At the heart of a flooded boat thruster, one piece must hold the motor's stator and both shaft bushes in line. Two per boat, 300 a year.

Datum: shaft axis; z = 0 on the rear face of the support's web, positive forward.
- Web: 4 mm thick, with a 14.3 mm hole. Behind it is a recess 36.6 mm across and 6 mm deep.
- Two M3 screws come through the web at 14 mm each side of the axis. A 6 mm motor cable passes 13 mm from the axis, square to them.
- Bushes: 8 mm outside, 6 mm long, with 12 mm flanges that seat at z 4 and z -32.
- Stator: 12 mm bore, from z -10 to -30, bonded. Its windings overhang 3 mm at each end, with 16.5 mm clear inside them.
- Loads: 71 N axial thrust, 1 N m torque. Water and grit, fresh or salt.

Alignment decides this part. Both bushes press into one 8 mm bore, and the stator's seat is turned concentric with it, so the motor's small air gap doesn't depend on the support. Stainless 316 stands the water.

A 14 mm pilot, 4 mm long, centres the tube in the web. Behind it a flange, 36 mm across and 5 mm thick, gives the two M3 screws their thread and carries a 6.5 mm hole for the cable. At 1 N m each screw takes 1 / 0.028 = 36 N.

A 15 mm shoulder ends at z -10 and stops the stator, while staying inside its windings. The seat behind is 11.94 mm, which leaves room for adhesive in the 12 mm bore. The wall there is just under 2 mm, and torque shears it at about 4 MPa. Chamfers at the bore's ends lead the bushes in.

The model, in build123d:

```python
"""Bearing tube."""

from build123d import *

WEB_T = 4
NOSE_SCREW_X = 14
LEAD_Y = 13
LEAD_HOLE = 6.5
CORE_PILOT, CORE_FLANGE, CORE_FLANGE_T, CORE_SHOULDER, CORE_L = 14, 36, 5, 15, 32
BUSH_D = 8
STATOR_BORE = 12
STATOR_FRONT = -10


def turned(*outline):
    """A solid of revolution about z, from its half section as (diameter, z)."""
    with BuildPart() as piece:
        with BuildSketch(Plane.XZ):
            Polygon(*[(d / 2, z) for d, z in outline], align=None)
        revolve(axis=Axis.Z)
    return piece.part


STATOR_SEAT = STATOR_BORE - 0.06  # bonded

body = turned((BUSH_D + 0.6, WEB_T), (CORE_PILOT - 1, WEB_T), (CORE_PILOT, WEB_T - 0.5), (CORE_PILOT, 0), (CORE_FLANGE, 0), (CORE_FLANGE, -CORE_FLANGE_T),
              (CORE_SHOULDER, -CORE_FLANGE_T), (CORE_SHOULDER, STATOR_FRONT), (STATOR_SEAT, STATOR_FRONT), (STATOR_SEAT, 0.4 - CORE_L), (STATOR_SEAT - 0.8, -CORE_L),
              (BUSH_D + 0.6, -CORE_L), (BUSH_D, 0.3 - CORE_L), (BUSH_D, WEB_T - 0.3))
with BuildPart() as tube:
    add(body)
    with Locations((-NOSE_SCREW_X, 0), (NOSE_SCREW_X, 0)):  # M3
        Hole(3 / 2)
    with Locations((0, LEAD_Y)):
        Hole(LEAD_HOLE / 2)

result = tube.part
```
